Air enters a 140 mm fan duct from above, and this part has to lead it in smoothly. The duct ends in a flat flange, 178 mm across, whose top face is z = 0. A spigot 144.4 mm across stands 6 mm above it, its outer edge bevelled from z = 4.6. On an 84 mm radius the flange has three 3.4 mm holes at 0°, 120° and 240°, with M3 threads in the frame below. Six screw heads, 7 mm across and 4 mm high, stand on the same radius at 30°, 90° and so on. Struts and battery holders leave a radius of 100 mm free up to z = 45. At full thrust, suction lifts the part with up to about 90 N, spread round it. It works indoors, and one is needed a year.

The air sees a quarter ellipse, 21 mm wide and 16.8 mm high, that runs from a rounded 186 mm rim into the 140 mm bore. It closes over the spigot's bevel and leaves only a narrow joint in the bore. A seat with 0.2 mm of radial play centres it.

A single light ring with this curve suits printing. PETG with two perimeters and 15 % infill is enough, since each of three screws carries only about 30 N. It prints on its foot. The underside rises at about 44°, which needs no support and clears the six screw heads. The bell is sanded afterwards.

Three 12 mm bosses under the bell carry the screws. Their heads sink into 7.6 mm wells and bear 4.5 mm above the flange, so they stay below the inlet surface and can be reached from above.

The part in build123d (millimetres):

```python
"""Inlet lip. A bell mouth on the shroud's flange, round its spigot."""

import math
from build123d import *

CLEAR = {2.5: 2.9, 3: 3.4, 4: 4.5, 5: 5.5, 6: 6.6}  # ISO 273 medium
FAN_BORE = 140
SHROUD_WALL = 2.2
FLANGE_R = 84
SPIGOT_H = 6
LIP_ANGLES = (0, 120, 240)
INLET_D, INLET_H, INLET_EDGE, INLET_FOOT, INLET_PLAY = 186, 24, 2, 6, 0.2
INLET_BOSS, INLET_WELL, INLET_SEAT = (12, 18, 14), 7.6, 4.5  # diameter, height, height of its web; the screws go in from above
UP = (Align.CENTER, Align.CENTER, Align.MIN)
DOWN = (Align.CENTER, Align.CENTER, Align.MAX)
CUT = Mode.SUBTRACT


def sin(angle):
    return math.sin(math.radians(angle))


def cos(angle):
    return math.cos(math.radians(angle))


def spot(r, angle, z=0, side=0):
    """The point at radius r on a bearing, moved sideways by side."""
    return Vector(r * cos(angle) - side * sin(angle), r * sin(angle) + side * cos(angle), z)


def bore(places, d, depth):
    with Locations(*places):
        Cylinder(d / 2, depth, align=DOWN, mode=CUT)


INLET_SPOTS = [spot(FLANGE_R, a) for a in LIP_ANGLES]

r, rim, seat, throat = FAN_BORE / 2, INLET_D / 2 - INLET_EDGE, FAN_BORE / 2 + SHROUD_WALL + INLET_PLAY, SPIGOT_H + 1.2
with BuildPart() as lip:
    with BuildSketch(Plane.XZ):
        with BuildLine():
            EllipticalCenterArc((rim, throat), rim - r, INLET_H - throat, start_angle=90, arc_size=90)
            under = CenterArc((rim, INLET_H - INLET_EDGE), INLET_EDGE, -45, 135)
            Polyline(under @ 0, (r + INLET_FOOT, INLET_FOOT - 1), (r + INLET_FOOT, 0), (seat, 0), (seat, throat - seat + r), (r, throat))
        make_face()
    revolve(axis=Axis.Z)
    with BuildSketch():  # bosses under the bell
        with PolarLocations(FLANGE_R, len(LIP_ANGLES), LIP_ANGLES[0]):
            Rectangle(FLANGE_R - r - INLET_FOOT + 1, INLET_BOSS[0], align=(Align.MAX, Align.CENTER))
    extrude(amount=INLET_BOSS[2])
    with Locations(*INLET_SPOTS):
        Cylinder(INLET_BOSS[0] / 2, INLET_BOSS[1], align=UP)
    bore([p + (0, 0, INLET_H) for p in INLET_SPOTS], INLET_WELL, INLET_H - INLET_SEAT)
    bore([p + (0, 0, INLET_H) for p in INLET_SPOTS], CLEAR[3], INLET_H)

result = lip.part
```
